Two emergency push buttons on a breaker work its latches by hand. Each needs a guide in the front panel.

Depths count from the panel's outer face. The panel is 3 mm thick, with a hole of 16.3 mm. The button is of painted aluminium, with a round stem of 9.85 mm and a square head that must stay upright. A 4 mm slotted pin of spring steel crosses the stem and sticks out to one side, 16 mm from the axis, where an interlock can block it. With the button out, the pin is 16 mm deep; pressed, it goes 15 mm deeper. The guide must let it pass, yet stop the button from being pulled out. A lever stands 37 mm behind the face. The cabinet is outdoors and damp, nobody will oil the guide, and it must not seize in thirty years. Quantity 600 a year.

The pin solves three tasks if it runs in a slot: it keeps the head upright, limits the way out, and still reaches the interlock. The slot is 4.2 mm wide and open at the rear. The stem goes in from the front, and the pin is then pressed into it through the slot. The slot ends in a half round at 16 mm, where the pin stops. Pressed, the pin reaches 31 mm. The guide ends at 34 mm, so the pin is still held, and 3 mm remain to the lever.

A 24 mm rim bears on the panel, and a thread M16, 12 mm long, takes a thin nut behind it. Beyond the thread the body shrinks to 13 mm. The bore is 10 mm, which gives the stem 0.15 mm of play along the full 36 mm.

Free-cutting brass doesn't rust and turns quickly from bar. But an aluminium button can seize in it: where the paint wears off the stem, damp aluminium corrodes against brass and nickel, and its oxide fills the 0.15 mm of play. So the button's designer is asked to make it of stainless steel, with its stem unpainted and still 9.85 mm thick, and to cross it with a solid stainless pin of 4 mm, pressed into a reamed hole: the slotted pin spreads to 4.4 mm or more where no hole squeezes it, and would jam in the 4.2 mm slot. The bore and the slot are sized for that button and pin, and the guide must not be fitted with the aluminium one. In steel the button weighs 88 g instead of 30, and once it has tripped the breaker it stays in until the latch's light spring pushes it out at the next closing. So the breaker must be tried for latching with the trip button left in; if it fails, the button's head must be made lighter. Only the slot is milled. A nickel coat keeps the rim clean.

CAD program (build123d, mm):

```python
"""Button guide. The button's pin runs in its slot, which keeps the square head upright and stops it coming out."""

from build123d import *

PEG_D = 4
PANEL_Y, PANEL_T = 150, 2
FASCIA_T = 1
FASCIA_FACE = PANEL_Y + PANEL_T + FASCIA_T
POSITION_Z = 611
BUTTON_STEM = 10
BUTTON_GUIDE_D, BUTTON_GUIDE_L, BUTTON_GUIDE_RIM, BUTTON_GUIDE_THREAD, BUTTON_GUIDE_TAIL = 16, 36, 2, 12, 13
BUTTON_PIN_AT, BUTTON_SLOT_W = (137, POSITION_Z), PEG_D + 0.2  # for a solid pin: a slotted one spreads and would jam
LEFT = (-1, 0, 0)
STANDING = (Align.CENTER, Align.CENTER, Align.MIN)
CENTRE = [(0, 0)]


def boss(d, z0, z1, at=CENTRE, mode=Mode.ADD):
    with Locations(*[(x, y, z0) for x, y in at]):
        Cylinder(d / 2, z1 - z0, align=STANDING, mode=mode)


def bore(d, z0, z1, at=CENTRE):
    boss(d, z0, z1, at, Mode.SUBTRACT)


def drill(d, depth, way, *starts, mode=Mode.SUBTRACT):
    with Locations(*[Plane(origin=start, z_dir=way).location for start in starts]):
        Cylinder(d / 2, depth, align=STANDING, mode=mode)


def block(xs, ys, zs, mode=Mode.ADD):
    with Locations((min(xs), min(ys), min(zs))):
        Box(*(abs(b - a) for a, b in (xs, ys, zs)), align=Align.MIN, mode=mode)


def notch(xs, ys, zs):
    block(xs, ys, zs, Mode.SUBTRACT)


def across(width, middle=0):
    return (middle - width / 2, middle + width / 2)


end, pin = BUTTON_GUIDE_RIM - BUTTON_GUIDE_L, BUTTON_PIN_AT[0] - FASCIA_FACE
with BuildPart() as guide:
    boss(BUTTON_GUIDE_D + 8, 0, BUTTON_GUIDE_RIM)
    boss(BUTTON_GUIDE_D, -BUTTON_GUIDE_THREAD, 0)
    boss(BUTTON_GUIDE_TAIL, end, 0)
    bore(BUTTON_STEM, end, BUTTON_GUIDE_RIM)
    notch((-BUTTON_GUIDE_D, 0), across(BUTTON_SLOT_W), (end, pin))
    drill(BUTTON_SLOT_W, BUTTON_GUIDE_D, LEFT, (0, 0, pin))

result = guide.part
```
